This is the fixed anchor of a steering spring, and a mechanic must be able to move it between three places to change the spring's pull. The places are 12.2 mm holes, 18 mm apart, in an 8 mm bar on top of a 6 mm deck; under each hole the deck has an M6 thread, closed below by a 25 mm plate. Taking the deck's top as zero, the spring's hook of 4.5 mm wire pulls level at 28 mm height, with up to 520 N in the farthest place. It is used indoors. 400 a year.

Moving the post should take one tool, so a single M6 screw runs down a 6.6 mm bore through its whole length into the deck. A spigot of 11.9 mm drops into the bar's hole and takes the side load, and the 16 mm body sits on the bar with a shoulder. The spigot stops 0.5 mm short of the deck, so the screw clamps that shoulder. The post's top is 45 mm above the deck, so an M6 x 50 screw reaches 5 mm into the thread and stays 1 mm off the plate below; a longer one would jam there and leave the post loose.

The hook pulls 20 mm above the bar: 520 × 20 = 10.4 N m, about 70 MPa in the hollow spigot even without the screw's help. A groove 6 mm wide keeps the wire at its height and leaves 2.7 mm of wall round the bore. Nothing is welded, so I turn it from free-cutting steel and zinc plate it.

The part in OpenSCAD (millimetres):

```openscad
// Spring post. z is counted from the floor, so the deck's top lies at 262.

$fn = 96;

CLEAR_6 = 6.6;  // clearance hole for an M6 thread
DECK_TOP = 262;
HOOK_D = 16;
SPRING_Z = 290;
SPRING_POST_TOP = 307;
RACK_T = 8;
eps = 0.01;

// The top of a post, with the groove in which the spring's hook lies.
function hook_groove(top, r = HOOK_D / 2) = [
    [r, SPRING_Z - 3],
    [r - 2, SPRING_Z - 3],
    [r - 2, SPRING_Z + 3],
    [r, SPRING_Z + 3],
    [r, top - 1],
    [r - 1, top],
    [0, top]
];

module post() {
    difference() {
        rotate_extrude()
            polygon(concat(
                [
                    [0, DECK_TOP + 0.5],
                    [5.45, DECK_TOP + 0.5],
                    [5.95, DECK_TOP + 1],
                    [5.95, DECK_TOP + RACK_T],
                    [HOOK_D / 2, DECK_TOP + RACK_T]
                ],
                hook_groove(SPRING_POST_TOP)
            ));

        translate([0, 0, DECK_TOP + 0.5 - eps])
            cylinder(d = CLEAR_6, h = SPRING_POST_TOP - DECK_TOP - 0.5 + 2 * eps);
    }
}

post();
```
